A rocker in a small card printer has two upright arms, one outside each wall of the frame, and this shaft joins their lower ends. It turns in 8.2 mm holes in the walls, whose outer faces are 60 mm either side of the centre. A 0.8 mm washer lies between each wall and its arm, and about 0.5 mm of end play is wanted at each side. The arms are steel strip, 1.9 mm thick and 14.3 mm wide. They must stay exactly in line with each other, go on without any setting, and come off for repair. Only one arm is driven, so the shaft passes half the jam torque of 1.3 N m to the other. It swings through 53 degrees at hand speed. 12,000 a year.

Keeping the arms in line calls for a positive key, so each end has a 6 mm square, both milled to the same angle. One flat stands out 0.4 mm further, so a matching arm can't go on a quarter turn off.

The body is 7.94 mm bright bar, running in the 8.2 mm holes. Its shoulders are 122.6 mm apart: 120 for the walls, 1.6 for the washers and 1 mm of play in all.

Each square is 1.7 mm long, 0.2 less than the arm's thickness. An 8-32 screw in the tapped end therefore clamps the arm against the shoulder and doesn't bottom on the shaft.

The tapped square is the weakest place. Taken as a tube of 6 mm outside and 4.2 mm inside, it sees 650 / 32 = 20 MPa.

11SMnPb30 faces, drills and taps quickly on a bar lathe. The squares are milled afterwards, and the shaft is nickel plated.

CAD program (CadQuery, mm):

```python
"""Rocker shaft."""

from math import radians, tan
import cadquery as cq

FRAME_W = 120
WALL_Y = FRAME_W / 2
CHAMFER = 0.4
THREAD_D = 4.17
SHIM_T = 0.8
TAP_DEPTH, TAP_DRILL, TAP_DRILL_DEPTH = 7.3, 3.5, 10
DRILL_POINT = TAP_DRILL / 2 / tan(radians(118 / 2))
END_PLAY = 0.5
UPRIGHT_Y = WALL_Y + SHIM_T + END_PLAY
SHAFT_D = 7.94
SHAFT_AF = 6
FLAT_L = 1.7
ODD_FLAT = 0.4


def tapped_hole(end):
    """A blind tapped hole in a rod's end at the height end."""
    return (
        cq.Workplane("XZ")
        .polyline([
            (0, end), (THREAD_D / 2 + CHAMFER / 2, end), (THREAD_D / 2, end - CHAMFER / 2), (THREAD_D / 2, end - TAP_DEPTH), (TAP_DRILL / 2, end - TAP_DEPTH),
            (TAP_DRILL / 2, end - TAP_DRILL_DEPTH), (0, end - TAP_DRILL_DEPTH - DRILL_POINT),
        ])
        .close()
        .revolve(360, (0, 0), (0, 1))
    )


def tapped_bar(d, end, edge):
    """A round bar, chamfered and tapped at both ends."""
    hole = tapped_hole(end)
    return (
        cq.Workplane("XY")
        .circle(d / 2)
        .extrude(end, both=True)
        .edges("%CIRCLE")
        .chamfer(edge)
        .cut(hole)
        .cut(hole.mirror("XY"))
    )


shoulder = UPRIGHT_Y

shaft = tapped_bar(SHAFT_D, shoulder + FLAT_L, CHAMFER)
for z in (shoulder, -shoulder - FLAT_L):
    # The section of a shaft's end; the odd flat faces +X
    waste = (
        cq.Workplane("XY", origin=(0, 0, z))
        .circle(SHAFT_D)
        .moveTo(ODD_FLAT / 2, 0)
        .rect(SHAFT_AF + ODD_FLAT, SHAFT_AF)
        .extrude(FLAT_L)
    )
    shaft = shaft.cut(waste)

result = shaft
```
